The stator of a 400 W motor is a stack 55 mm long, of 110 sheets. That makes 2.2 million sheets a year. Design the sheet. Datum: the motor's axis.

- Housing: aluminium, bore 57, up to 100 °C. The stack must stay tight in it and hold 3.9 N m.
- Rotor: 28.3 across, eight poles, 3,000 rpm, so the flux turns at 200 Hz.
- Winding: twelve coils, one a tooth, each with 43 turns of wire 0.68 over its enamel, in five layers, on a 0.2 liner. A needle 1.3 wide winds them from the bore and must pass between neighbouring coils.
- The sheets must line up when stacked, and hold together without rivets.

At 200 Hz iron loss counts, so the sheet is M400-50A, 0.5 mm thick, in strip with bonding varnish. The varnish insulates the sheets and bakes them into one stack. At 2.2 million a year a progressive die pays.

The outside is 57.08 mm. At 100 °C the housing outgrows the steel by about 0.05 mm, and 0.03 mm of the 0.08 mm interference is left. The bore is 29 mm, for 0.35 mm of running clearance.

Each tooth is 4.2 mm wide. Its flux splits two ways in the yoke, which needs 2.1 mm and has about 2.3 at its thinnest, by the slot corners. The slot floor lies 25.9 mm from the axis. That gives room for the five layers and a 1.7 mm lane between coils. The mouth is 2 mm, so the needle has 0.35 mm each side. Three small notches in the rim, behind teeth, clock the stack.

The part in FreeCAD (millimetres):

```python
"""Stator lamination."""

from math import cos, radians, sin, tan

import FreeCAD as App
import Part
from FreeCAD import Vector

SHRINK = 0.08  # of the stator in its housing; a third of it is left at 100 C
STATOR_BORE = 57
TEETH = 12
SHEET = 0.5
HALF_SLOT = 180 / TEETH
AIR_BORE, TOOTH_W, SLOT_MOUTH = 29, 4.2, 2
SHOE_AT, SLOT_FLOOR, SLOT_R = 15.3, 25.9, 0.4
STACK_NOTCH_D = 1.2

ORIGIN = Vector(0, 0, 0)
Z = Vector(0, 0, 1)


def turned(point, angle):
    return tuple(App.Rotation(Z, angle).multVec(Vector(*point, 0)))[:2]


def lean(depth, angle):
    return depth * tan(radians(angle))


def ring(outside, inside):
    # the seam of the bore lies in a slot mouth, so that no tooth face is split
    bore = Part.makeCylinder(inside / 2, SHEET).rotated(ORIGIN, Z, HALF_SLOT)
    return Part.makeCylinder(outside / 2, SHEET).cut(bore)


def rounded_outline(corners):
    """A polygon of (x, y, corner radius)."""
    points = [Vector(x, y, 0) for x, y, r in corners]
    arcs = []
    for i, (x, y, r) in enumerate(corners):
        corner = points[i]
        back = (points[i - 1] - corner).normalize()
        ahead = (points[(i + 1) % len(points)] - corner).normalize()
        half = back.getAngle(ahead) / 2
        middle = (back + ahead).normalize()
        arcs.append((
            corner + back * (r / tan(half)),
            corner + middle * (r / sin(half) - r),
            corner + ahead * (r / tan(half)),
        ))
    edges = []
    for i, (start, middle, end) in enumerate(arcs):
        edges.append(Part.LineSegment(arcs[i - 1][2], start).toShape())
        edges.append(Part.Arc(start, middle, end).toShape())
    return Part.Face(Part.Wire(edges))


def slot_corners(floor=SLOT_FLOOR, inset=0):
    """One side of a stator slot that lies along x: where the tooth's flank begins and where it meets the floor."""
    flank = TOOTH_W / 2 + inset
    return turned((SHOE_AT, -flank), HALF_SLOT), (floor, lean(floor, HALF_SLOT) - flank / cos(radians(HALF_SLOT)))


def slot_outline():
    """A stator slot with its mouth, as (x, y, corner radius)."""
    shoe, floor = slot_corners()
    lip = (SHOE_AT - SLOT_MOUTH / 2 * sin(radians(HALF_SLOT))) / cos(radians(HALF_SLOT))
    side = [(AIR_BORE / 2 - 1, SLOT_MOUTH / 2, 0.3), (lip, SLOT_MOUTH / 2, 0.3), (*shoe, 0.3), (*floor, SLOT_R)]
    return [(x, -y, r) for x, y, r in side] + side[::-1]


slot = rounded_outline(slot_outline()).extrude(Vector(0, 0, SHEET))
slots = [slot.rotated(ORIGIN, Z, HALF_SLOT + i * 360 / TEETH) for i in range(TEETH)]

# notches that clock the stack
notch = Part.makeCylinder(STACK_NOTCH_D / 2, SHEET, Vector(STATOR_BORE / 2, 0, 0))
notches = [notch.rotated(ORIGIN, Z, i * 120) for i in range(3)]

lamination = ring(STATOR_BORE + SHRINK, AIR_BORE).cut(slots + notches)

result = lamination
Part.show(result)
```
